- Lid of a motor's power outlet. It brings in the lead, holds its plug and keeps water out.
- Datum: centre of the base's top face; y toward the flange, where the lead leaves; z up.
- Base: 34 x 33.5, with a locating lip 23.7 across and 1.2 high. M2 screws on 28 x 29, heads 4 mm wide.
- Gasket on the base: 1.2 wide and 1.25 high, on a 28 x 28 line with corners cut by 3.9.
- Plug: hangs from the cap by two posts, 2.05 thick and 4 long, at x = ±3, y = -6.3. Their shoulder is at z = 6.5.
- Lead: 7 mm, with a rubber bush 9.5 outside and 3.5 long, and a crimped ring of 8.4 inside the cap that must take a pull.
- Height up to 22 mm. IP67, up to 95 °C.
- 100,000 a year.

Pushing the cap down should close the electrical joint and the seal in one move, so the plug hangs under its roof. Two bosses take the posts in a light press. One has a round hole; the other has a slot 2 mm wide and 2.5 mm long, so the pitch of the posts needn't be exact.

It is moulded in glass-filled PA6, V0 grade, parted on the underside. One slide forms the lead's hole.

- **Lead entry:** a 9.2 mm seat squeezes the bush by 0.15 mm all round. Behind it the hole narrows to about 7.2 mm, so the 8.4 mm ring bears on the wall and a pull goes into the cap, not the contacts.
- **Gasket groove:** 1.8 wide and 1 deep, which squeezes the gasket by 0.25 mm.
- **Flange:** 3.6 mm thick under the screws. Hollows in the body's corners clear heads and driver.
- **Height:** 15.8 mm, with a 2 mm roof that falls toward the rear.

The part in CadQuery (millimetres):

```python
"""Power cap."""

import math
import cadquery as cq

OUTLET_Z = 57  # middle of the power outlet
M2_CLEAR = 2.3
POWER_W, POWER_L, POWER_CORNER = 34, 33.5, 2
POWER_SCREWS = (28, 29)
BASE_T = 3.2
PHASE_PITCH = 6
PHASE_PIN_Z = 63.3
INSERT_H = 8
INSERT_Z = 1.7
INSERT_POST = (2, 4)
INSERT_BOSS = 3.8
POST_SLOT = 0.5  # one boss has a slot, longer than it is wide by this
POWER_FLANGE_T = 3.6
POWER_CAP_H = 15.8
POWER_BODY = (29.6, 28.6)
POWER_BULGE = 1.4
POWER_LEAN = 6.5
POWER_RIDGE, POWER_DROP = -2.4, 2
POWER_FACET = [(14.2, -11, 9), (13.5, 10, POWER_CAP_H), (12, -12, 14)]  # three points of the facet on each flank
POWER_SCALLOP = (2.6, 3.7)
POWER_ROOM = (24, 24, 2.7)  # width, length, cut corner
POWER_WALL = 2
POWER_GASKET = (28, 28, 3.9)  # middle line: width, length, cut corner
POWER_GROOVE = (1.8, 1)
POWER_LEAD_D, POWER_LEAD_Z = 7, 8.9
POWER_BUSH_BORE, POWER_BUSH_L, POWER_BUSH_STOP = 9.2, 3.5, 1.2
DIMPLE = (1.4, 0.2, 3.3)  # diameter, depth, place
DRAFT = 1  # mouldings
MOULD_FILLET, GROOVE_FILLET = 0.8, 0.3  # inside corners of mouldings


def slope(angle):
    return math.tan(math.radians(angle))


def corners(width, length):
    return [(i * width / 2, j * length / 2) for i, j in ((1, 1), (-1, 1), (-1, -1), (1, -1))]


def rounded(width, length, radius):
    return cq.Sketch().rect(width, length).vertices().fillet(radius)


def octagon(width, length, corner, grow=0.0):
    """A rectangle with cut corners, grown evenly all round."""
    return (
        cq.Sketch()
        .rect(width + 2 * grow, length + 2 * grow)
        .vertices()
        .chamfer(corner + grow * (2 - math.sqrt(2)))
    )


def gasket_groove(middle, size):
    """The room of a gasket, open toward -z."""
    width, depth = size
    inside = cq.Workplane("XY").placeSketch(octagon(*middle, -width / 2)).extrude(depth)
    return (
        cq.Workplane("XY")
        .placeSketch(octagon(*middle, width / 2))
        .extrude(depth)
        .cut(inside)
        .faces(">Z")
        .edges()
        .fillet(GROOVE_FILLET)
    )


def screw_holes(spacing, diameter, height):
    """Cored holes at the four corners, with the draft of their pins."""
    return (
        cq.Workplane("XY")
        .pushPoints(corners(*spacing))
        .circle(diameter / 2)
        .extrude(height, taper=-DRAFT / 2)
    )


def scallops(spacing, radii, z0, z1):
    """Hollows for the screws' heads and the driver, each open to its corner."""
    low, high = (rounded(6 + 2 * radius, 6 + 2 * radius, radius) for radius in radii)
    hollows = cq.Workplane("XY")
    for x, y in corners(*spacing):
        hollow = (
            cq.Workplane("XY", origin=(x + math.copysign(3, x), y + math.copysign(3, y), z0))
            .placeSketch(low, high.moved(cq.Location((0, 0, z1 - z0))))
            .loft(ruled=True)
        )
        hollows = hollows.add(hollow)
    return hollows.combine()


def roof(height, ridge, drop, rear):
    """What is cut off a cap: all above a top that falls from its ridge to the rear."""
    far = 2 * rear
    return (
        cq.Workplane("YZ")
        .polyline([
            (-far, height),
            (ridge, height),
            (far, height - drop * (far - ridge) / (rear - ridge)),
            (far, 2 * height),
            (-far, 2 * height),
        ])
        .close()
        .extrude(POWER_W, both=True)
    )


def bowed_plan(width, length, bulge, z):
    """Plan of a cap: a rectangle whose rear side is bowed out."""
    x, y = width / 2, length / 2
    return (
        cq.Workplane("XY", origin=(0, 0, z))
        .moveTo(x, -y)
        .lineTo(x, y)
        .lineTo(-x, y)
        .lineTo(-x, -y)
        .threePointArc((0, -y - bulge), (x, -y))
        .close()
    )


def flank_facets(points):
    """The plane through three points of the right flank, and its mirror image; both face outward."""
    a, b, c = (cq.Vector(*point) for point in points)
    out = (b - a).cross(c - a)
    return [
        cq.Plane(origin=(side * a.x, a.y, a.z), normal=(side * out.x, out.y, out.z))
        for side in (1, -1)
    ]


POST_XS = (-PHASE_PITCH / 2, PHASE_PITCH / 2)
PHASE_PIN_Y = OUTLET_Z - PHASE_PIN_Z  # y of the plug and its posts
POWER_FRONT = POWER_BODY[1] / 2 - (POWER_LEAD_Z - POWER_FLANGE_T) * slope(POWER_LEAN)  # the cap's front face, at the lead
POWER_STOP = POWER_FRONT - POWER_BUSH_L - POWER_BUSH_STOP  # inner face of the lead's boss


def power_room():
    """The inside of the power cap, less the boss round the lead and the two that carry the insert."""
    boss, (post, height) = POWER_BUSH_BORE / 2 + 1.4, INSERT_POST
    room = (
        cq.Workplane("XY")
        .placeSketch(octagon(*POWER_ROOM))
        .extrude(POWER_CAP_H, taper=POWER_LEAN - 1)
        .cut(roof(POWER_CAP_H - POWER_WALL, POWER_RIDGE, POWER_DROP, -POWER_BODY[1] / 2))
        .edges("not(<Z)")
        .fillet(MOULD_FILLET)
    )
    lead_boss = (
        cq.Workplane(cq.Plane((0, POWER_STOP + 3 - 0.15, POWER_CAP_H), (1, 0, 0), (0, 0, -1)))
        .placeSketch(rounded(2 * boss + 0.3, 6, 1))
        .extrude(POWER_CAP_H - POWER_LEAD_Z + boss, taper=DRAFT)
    )
    round_boss, slotted_boss = (
        cq.Plane((x, PHASE_PIN_Y, INSERT_Z + INSERT_H - BASE_T)) for x in POST_XS
    )
    return (
        room.cut(lead_boss)
        .cut(cq.Workplane(round_boss).circle(INSERT_BOSS / 2).extrude(INSERT_H, taper=-DRAFT))
        .union(cq.Workplane(round_boss).circle(post / 2).extrude(height + 2))
        .cut(
            cq.Workplane(slotted_boss)
            .slot2D(POST_SLOT + INSERT_BOSS, INSERT_BOSS)
            .extrude(INSERT_H, taper=-DRAFT)
        )
        .union(cq.Workplane(slotted_boss).slot2D(POST_SLOT + post, post).extrude(height + 2))
        .union(gasket_groove(POWER_GASKET, POWER_GROOVE))
    )


def power_lead_bore():
    """Seat of the bush, and the lead's hole behind it."""
    y, stop = POWER_FRONT - POWER_BUSH_L, POWER_BUSH_STOP + 0.5
    seat = cq.Solid.makeCone(
        POWER_BUSH_BORE / 2 - 0.05,
        POWER_BUSH_BORE / 2 + 0.05,
        2 * POWER_BUSH_L - 2,
        pnt=cq.Vector(0, y, POWER_LEAD_Z),
        dir=cq.Vector(0, 1, 0),
    )
    hole = cq.Solid.makeCone(
        POWER_LEAD_D / 2 + 0.1,
        POWER_LEAD_D / 2 + 0.15,
        stop,
        pnt=cq.Vector(0, y - stop, POWER_LEAD_Z),
        dir=cq.Vector(0, 1, 0),
    )
    return cq.Workplane(obj=seat).union(cq.Workplane(obj=hole))


def power_cap_outside():
    cap = (
        bowed_plan(*POWER_BODY, POWER_BULGE, POWER_FLANGE_T)
        .extrude(POWER_CAP_H - POWER_FLANGE_T, taper=POWER_LEAN)
        .cut(roof(POWER_CAP_H, POWER_RIDGE, POWER_DROP, -POWER_BODY[1] / 2 - POWER_BULGE))
    )
    for plane in flank_facets(POWER_FACET):
        cap = cap.cut(cq.Workplane(plane).rect(3 * POWER_W, 3 * POWER_W).extrude(POWER_W))
    dimple = cq.Solid.makeCone(
        DIMPLE[0] / 2 - DIMPLE[1],
        DIMPLE[0] / 2,
        DIMPLE[1],
        pnt=cq.Vector(0, DIMPLE[2], POWER_CAP_H - DIMPLE[1]),
        dir=cq.Vector(0, 0, 1),
    )
    flange = (
        cq.Workplane("XY")
        .placeSketch(rounded(POWER_W, POWER_L, POWER_CORNER))
        .extrude(POWER_FLANGE_T, taper=DRAFT)
    )
    return (
        cap.cut(scallops(POWER_SCREWS, POWER_SCALLOP, POWER_FLANGE_T, POWER_CAP_H))
        .cut(cq.Workplane(obj=dimple))
        .union(flange)
        .cut(screw_holes(POWER_SCREWS, M2_CLEAR, POWER_FLANGE_T))
    )


result = power_cap_outside().cut(power_room()).cut(power_lead_bore())
```
